A cable chain feeds the moving carriage of a wall printer. Its fixed end hangs from a cross beam 1.66 m above the floor, and the piece between beam and chain is yours.

Datum: the middle of the beam's face, in line with the mast; x into the beam, so that everything in front of it is negative; y along the beam; z up. The face is 60 mm high with slots for M6 nuts at z = ±15. It is free from y = -60 to -110.

The chain's end offers a flat face at y = -76 that looks toward negative y. It has two M4 inserts at x = -42, at z = 0 and -25. The chain fills the space from y = -76 to -52 and x = -60 to -24. The carriage passes at x = -60.

Chain and cables weigh about 1 kg. Should the chain snag, expect 100 N in any direction. One per machine, 200 a year.

The chain's mounting face stands square to the beam's, so the natural shape is an angle with one bend. I cut it from 3 mm DC01 sheet, bend it and powder coat it.

One leg runs out along y = -76 and lies flat against the chain's end. It is 52 mm long, so it takes the inserts at x = -42 and still leaves 8 mm to the passing carriage. It has two 4.5 mm holes.

The other leg lies on the beam from y = -76 to -108. I turn it away from the chain, because screws behind the chain couldn't be reached. Its two 6.6 mm holes, at y = -97, meet both slots, which keeps the piece from swivelling.

The plate is 72 mm high and reaches 12 mm below the beam, past the lower insert. A weight hanging on the leg loads it edgewise. The weak direction is along the beam: 100 N × 42 mm / (72 × 3² / 6) = 39 MPa, which mild steel takes easily.

The part in CadQuery (millimetres):

```python
"""Chain anchor. About the top cross beam's face."""

import cadquery as cq

SIDES = (-1, 1)
CLEAR = {3: 3.4, 4: 4.5, 5: 5.5, 6: 6.6, 8: 9, 12: 13}
BEAM_H = 60
BEAM_CELL = BEAM_H / 4
MAST = 40
CROSS_Z = (875, 1345, 1660)
CHAIN_X = -22
CHAIN_Y = -62
CHAIN_H = 20
CHAIN_BOSS = 4
ANCHOR_T = 3
ANCHOR_Y = -97
ANCHOR_SCREWS = (1635, 1660)

t, side = ANCHOR_T, CHAIN_Y - CHAIN_H / 2 - CHAIN_BOSS
end = ANCHOR_Y - 11
height = MAST / 2 - CHAIN_X + 10

# a folded sheet: a square bend of inner radius t between the floor and the wall
anchor = (
    cq.Workplane("XY", origin=(0, 0, -42))
    .moveTo(0, end)
    .lineTo(0, side - 2 * t)
    .tangentArcPoint((-2 * t, side), relative=False)
    .lineTo(-height, side)
    .lineTo(-height, side - t)
    .lineTo(-2 * t, side - t)
    .tangentArcPoint((-t, side - 2 * t), relative=False)
    .lineTo(-t, end)
    .close()
    .extrude(42 + BEAM_H / 2)
)

beam_holes = (
    cq.Workplane("YZ")
    .pushPoints([(ANCHOR_Y, c * BEAM_CELL) for c in SIDES])
    .circle(CLEAR[6] / 2)
    .extrude(-t)
)
chain_holes = (
    cq.Workplane("XZ", origin=(0, side, 0))
    .pushPoints([(CHAIN_X - MAST / 2, z - CROSS_Z[2]) for z in ANCHOR_SCREWS])
    .circle(CLEAR[4] / 2)
    .extrude(t)
)

result = anchor.cut(beam_holes).cut(chain_holes)
```
